This part holds and insulates the two charging contacts at the back of an indoor robot.

- The contacts are copper plates, 40 x 24 x 5 mm with corners of R4, their middles 80 mm apart. A dock's sprung tongues press on each with up to 30 N and slide across it. The copper must stand proud of everything round it.
- Each plate is clamped by an M5 screw through a brass sleeve of 9.9 mm diameter, 10.1 mm long under its flange. The clamping force must pass through metal only.
- A steel bracket carries the part from behind, with two M4 screws 22 mm apart on the centre line. They reach 9 mm in.
- The part shows through a window of 134 x 40 mm in the cover.
- Supply: 29.2 V, 10 A.

Make 200 a year.

Insulation and a good fit for the plates decide this part. I mill it from acetal, which insulates and cuts cleanly, as a block of 130 x 36 x 14 mm with corners of R5. That leaves a 2 mm gap all round in the cover's window.

Two pockets, 4 mm deep, hold the 5 mm plates, so the copper stands 1 mm proud and the tongues slide onto metal. Each pocket is 0.4 mm larger than its plate and keeps it from turning. Between the pockets 39.6 mm of plastic remain.

Under each pocket the block is 10 mm thick, with a 10 mm hole. The 10.1 mm sleeve is longer than that hole, so the screw clamps plate against sleeve, and creep in the plastic can't loosen the joint.

Two M4 threads lie between the pockets. The bracket's screws stay about 7 mm from the nearer pocket and end 5 mm below the front face.

The model, in build123d:

```python
"""Contact block."""

from build123d import *

DOCK_W = 130
DOCK_H = 36
DOCK_T = 14
DOCK_R = 5
DOCK_SCREWS = (-11, 11)
CONTACT_X = 40
CONTACT_W = 40
CONTACT_H = 24
CONTACT_R = 4
CONTACT_SINK = 4
CONTACT_POCKET = CONTACT_W + 0.4, CONTACT_H + 0.4, CONTACT_R + 0.2
SLEEVE_HOLE = 10

with BuildPart() as block:
    with BuildSketch():
        RectangleRounded(DOCK_W, DOCK_H, DOCK_R)
    extrude(amount=DOCK_T)
    with BuildSketch(Plane.XY.offset(DOCK_T)):
        with GridLocations(2 * CONTACT_X, 0, 2, 1):
            RectangleRounded(*CONTACT_POCKET)
    extrude(amount=-CONTACT_SINK, mode=Mode.SUBTRACT)
    with GridLocations(2 * CONTACT_X, 0, 2, 1):
        Hole(SLEEVE_HOLE / 2)
    with Locations([(x, 0) for x in DOCK_SCREWS]):
        Hole(2)  # M4

result = block.part
```
